- Covers three touch keys at the low end of a table unit's sloping top, and closes the housing there.
- Datum: the centre line of the top, with y running down the slope.
- Touch springs press up from below at (-29.5, 152), (29.5, 152) and (0, 166.5), through openings about 9 mm across in the housing.
- It lies in a recess 1 mm deep, with 0.3 mm of play all round. Its face lies 3 mm lower than the main face. Keep outside the ellipse of half axes 60.5 x 64 mm centred at y = 80, where the main face ends and a bank begins that runs 2.7 mm outward on its way down, and inside the ellipse of 59 x 91.4 mm centred at y = 93, the housing's rim.
- Fingers must be sensed through it. It is wiped daily, and the housing round it is gloss black.
- 36,000 a year.

The keys need a thin insulating skin with no holes, so this is a flat sheet that senses through its full thickness. I use 1 mm tinted PC. It bridges the 9 mm openings under a fingertip, and it can be die cut without the cracking that acrylic risks.

The outline is a crescent that follows the edge of the main face on one side and the rim on the other. On the centre line it runs from y = 148 to 182, 34 mm wide. Its two ends stop at y = 120, where they are 4.5 mm wide, and their corners are rounded to 1 mm. Carried on to y = 110, they would be only 0.8 mm wide, less than the sheet's thickness. Such ends are nearly points: they hold hardly any glue, and can lift when the panel is wiped. I ask the housing's designer to end the recess at y = 119.7, with its corners rounded to 1.3 mm, which keeps the 0.3 mm of play. If the recess ran on to y = 110, an open groove about 10 mm long would collect dirt at each end.

At least 5 mm of panel remains between any key opening and the edge. That leaves an unbroken band for glue, so wiping fluid stays out. With no bends or holes, one cut finishes the shape.

The model, in CadQuery:

```python
"""Crescent panel."""

import cadquery as cq

PANEL_T = 1
CORNER_R = 1
# both edges start at the panel's end, which is 4.5 wide
CRESCENT_OUT = [(54.8, 120), (52.8, 127), (43.5, 149), (30.7, 167), (16, 178), (0, 182)]
CRESCENT_IN = [(50.3, 120), (48.5, 122.5), (35, 136), (18, 145), (0, 148)]


def mirrored(half):
    return [(-x, y) for x, y in half]


outer = CRESCENT_OUT + mirrored(CRESCENT_OUT)[-2::-1]
inner = mirrored(CRESCENT_IN) + CRESCENT_IN[-2::-1]

panel = (
    cq.Workplane("XY")
    .spline(outer)
    .lineTo(*inner[0])
    .spline(inner)
    .close()
    .extrude(PANEL_T)
    .edges("|Z")
    .fillet(CORNER_R)  # the corners of both ends
)

result = panel
```
